- Sets and holds the preload of a pair of angular contact bearings on a small pinion shaft in a robot wrist.
- Datum: the motor's mounting face on the aluminium case, depth inward.
- The rear bearing, 28 mm outside, starts at 30 mm depth in a 28 mm bore. Press on its outer ring only, outside a 22 mm circle.
- The pinion shaft, 12 mm, runs through the middle at up to 5,000 rpm.
- The motor's spigot fills the first 3 mm, in a 30 mm bore. From there to 24 mm the case can be machined to suit.
- Preload 150 N, set by hand from the motor's side before the motor goes on. Peak thrust 2.3 kN.
- 40 a year.

A preload that is set by feel needs a fine thread, so this is a threaded ring: M30 × 1, turned from C45.

The thread is 10 mm long, from 11 to 21 mm depth. Peak thrust shears it with 2,300 N / (π × 29 × 9 / 2) = 6 MPa, easy even for the aluminium case.

In front, a plain nose of 27.6 mm enters the 28 mm bearing bore and reaches the bearing at 30 mm. Its end is relieved to 23 mm, so only a rim from 23 to 27 mm presses, on the outer ring alone. The 14 mm bore clears the turning shaft by 1 mm.

Two 3 mm holes, 5 mm deep on a 21 mm circle, take a pin key from the motor's side. The rear face lies 8 mm below the motor's spigot. Thread lock holds the setting.

The model, in build123d:

```python
"""Thrust sleeve."""

import math
from collections import namedtuple
from functools import cache
from build123d import *

LEAD_IN = 0.5
THREADS = {3: (0.5, 3.4, 5.5, 2.5, 6.5), 4: (0.7, 4.5, 7, 3, 8), 5: (0.8, 5.5, 8.5, 4, 10), 6: (1, 6.6, 10, 5, 11),
           8: (1.25, 9, 13, 6, 15), 10: (1.5, 11, 16, 8, 18), 12: (1.75, 13.5, 18, 10, 20), 16: (2, 17.5, 24, 14, 26),
           20: (2.5, 22, 30, 17, 33), 24: (3, 26, 36, 19, 40)}
FINE_THREADS = {18: (1,), 30: (1,)}  # pitches of M18 x 1 and M30 x 1; the sleeve has the second
THREADS |= FINE_THREADS
X, Y, Z = Vector(1, 0, 0), Vector(0, 1, 0), Vector(0, 0, 1)


def row(count, pitch, first=0):
    return [first + pitch * k for k in range(count)]


def polar(r, degrees):
    return (r * math.cos(math.radians(degrees)), r * math.sin(math.radians(degrees)))


def circle_of(count, d, start=0):
    return [polar(d / 2, a) for a in row(count, 360 / count, start)]


def facing(origin, normal, across=None):
    """A frame at origin whose z is normal and whose x is across."""
    return Plane(origin, x_dir=across or (Y if abs(normal.X) > 0.5 else X), z_dir=normal).location


Cut = namedtuple("Cut", "kind at d depth spots above cored run", defaults=(0, ((0, 0),), 0, 0, 0))


def cutter(cut):
    """The room that one hole of a feature takes; it is drilled three pitches deeper than it is tapped, and 3 deeper than it is reamed."""
    r, point = cut.d / 2, math.tan(math.radians(31))
    if cut.kind in ("tap", "ream"):
        core, deep = pilot_drill(cut) / 2, cut.depth + 3 * (THREADS[cut.d][0] if cut.kind == "tap" else 1)
        return turned([(0, cut.above), (r, cut.above), (r, -cut.depth), (core, -cut.depth), (core, -deep), (0, -deep - core * point * (cut.d < 25))])
    if cut.kind == "drill":
        return turned([(0, cut.above), (r, cut.above), (r, -cut.depth), (0, -cut.depth - r * point)])
    if cut.kind == "chamfer":
        return turned([(0, 0), (r + LEAD_IN, 0), (r, -LEAD_IN), (0, -LEAD_IN)])
    if cut.kind == "seat":
        return turned([(0, cut.above), (r + LEAD_IN + cut.above, cut.above), (r, -LEAD_IN), (r, -cut.depth), (0, -cut.depth)])
    with BuildPart() as tool:
        with BuildSketch(Plane.XY.offset(-cut.depth)):
            SlotCenterToCenter(cut.run, cut.d) if cut.run else Circle(r)
        extrude(amount=cut.depth + cut.above)
    return tool.part


def pilot_drill(cut):
    """The drill that goes before a tap or a reamer."""
    return round(cut.d - (THREADS[cut.d][0] if cut.kind == "tap" else 0 if cut.kind != "ream" else 0.2 if cut.d < 13 else 0.5), 2)


def machine(cuts):
    for cut in cuts:
        tool = cutter(cut)
        add([cut.at * Pos(x, y) * tool for x, y in cut.spots], mode=Mode.SUBTRACT)


def turned(profile, cuts=()):
    """A body of revolution about z through (r, z) corners; a third number rounds that corner."""
    with BuildPart() as part:
        with BuildSketch(Plane.XZ) as sketch:
            Polygon(*[p[:2] for p in profile], align=None)
            for r, z, radius in (p for p in profile if len(p) == 3):
                fillet(sketch.vertices().sort_by_distance((r, z, 0))[0], radius)
        revolve(axis=Axis.Z)
        machine(cuts)
    return part.part


THRUST_Z = (30, 41)
SLEEVE_D = 30
SLEEVE_Z = (11, 21)
THRUST_SLEEVE = [(7, SLEEVE_Z[0]), (14.3, SLEEVE_Z[0]), (SLEEVE_D / 2, SLEEVE_Z[0] + 0.7), (SLEEVE_D / 2, SLEEVE_Z[1]), (13.8, SLEEVE_Z[1] + 1.2),
                 (13.8, THRUST_Z[0] - 0.3), (13.5, THRUST_Z[0]), (11.5, THRUST_Z[0]), (11.5, THRUST_Z[0] - 2), (7, THRUST_Z[0] - 2)]
THRUST_SLEEVE_CUTS = [Cut("drill", facing((0, 0, SLEEVE_Z[0]), -Z), 3, 5, circle_of(2, 21))]  # for a pin key


@cache
def make_thrust_sleeve():
    return turned(THRUST_SLEEVE, THRUST_SLEEVE_CUTS)


result = make_thrust_sleeve()
```
